- Spreads suction over the foam pad of a carton gripper at the end of a robot arm, where every kilogram costs payload.
- Datum: centre of the pad.
- Below: foam, 270 × 356 mm, glued on. It has 48 cells of 34 × 34 mm, six by eight, at 41 mm pitch.
- Above: a flat lid of the same outline with a 1 mm gasket. Fourteen M5 screws come down at (±126, ±150), (±126, ±50), (±85, ±169) and (0, ±169).
- The suction port, 22 mm, opens through the lid at (−34, 20).
- Four M8 cap screws hold the lid to the gripper from below, at (±32, ±108). Their heads, 13 mm wide, hang with their seals 9 mm below the lid.
- Vacuum 0.6 bar, switched at every carton; the load is 50 kg.
- A carton may leave cells uncovered; the others must still hold.
- 150 a year.

The body is a shallow tray, milled from 21 mm plate of 6061-T6. Aluminium keeps it to about 2.6 kg, and at 150 a year milling needs no mould.

The chamber is 234 × 320 mm and 14 deep, so all cells share one air space. The lid's M8 heads need most of that depth: they stay just under 6 mm off the floor. It leaves a rim 18 mm wide, with the M5 threads along its middle, 12 mm deep.

The floor is 7 mm thick. With the cells open, 0.6 bar bends it as a plate held at its edges: 0.44 × 0.06 × 234² / 7² = 29 MPa, and it bows by about 0.2 mm, which the foam takes up.

Each cell has one hole of only 1 mm. An uncovered cell then leaks about 7 l/min, and the pump can still keep the vacuum in the others.

CAD program (CadQuery, mm):

```python
"""Vacuum body."""

import cadquery as cq

PITCH = {5: 0.8}
TAP_DRILL = {5: 4.2}


def corners(x, y):
    return [(x, y), (-x, y), (-x, -y), (x, -y)]


def tapped(face, spots, screw, depth):
    """Threaded to depth; in a blind hole the tap drill goes three pitches further."""
    return face.pushPoints(spots).cboreHole(TAP_DRILL[screw], screw, depth, depth + 3 * PITCH[screw])


PAD_X = 270
PAD_Y = 356
PAD_R = 8
VACUUM_BODY_T = 21
CHAMBER, CHAMBER_DEPTH, CHAMBER_R = (234, 320), 14, 14
CUP_PITCH = 41
CUP_COUNT = (6, 8)
RESTRICTOR_D = 1
PAD_SPOTS = corners(126, 150) + corners(126, 50) + corners(85, 169) + [(0, 169), (0, -169)]

body = (
    cq.Workplane("XY")
    .box(PAD_X, PAD_Y, VACUUM_BODY_T, centered=(True, True, False))
    .edges("|Z")
    .fillet(PAD_R)
)
chamber = (
    cq.Workplane("XY", origin=(0, 0, VACUUM_BODY_T - CHAMBER_DEPTH))
    .box(*CHAMBER, CHAMBER_DEPTH, centered=(True, True, False))
    .edges("|Z")
    .fillet(CHAMBER_R)
)
body = body.cut(chamber)
body = tapped(body.faces(">Z").workplane(origin=(0, 0, 0)), PAD_SPOTS, 5, 12)
body = (
    body.faces(">Z")
    .workplane(offset=-CHAMBER_DEPTH, origin=(0, 0, 0))
    .rarray(CUP_PITCH, CUP_PITCH, *CUP_COUNT)
    .hole(RESTRICTOR_D)
)

result = body
```
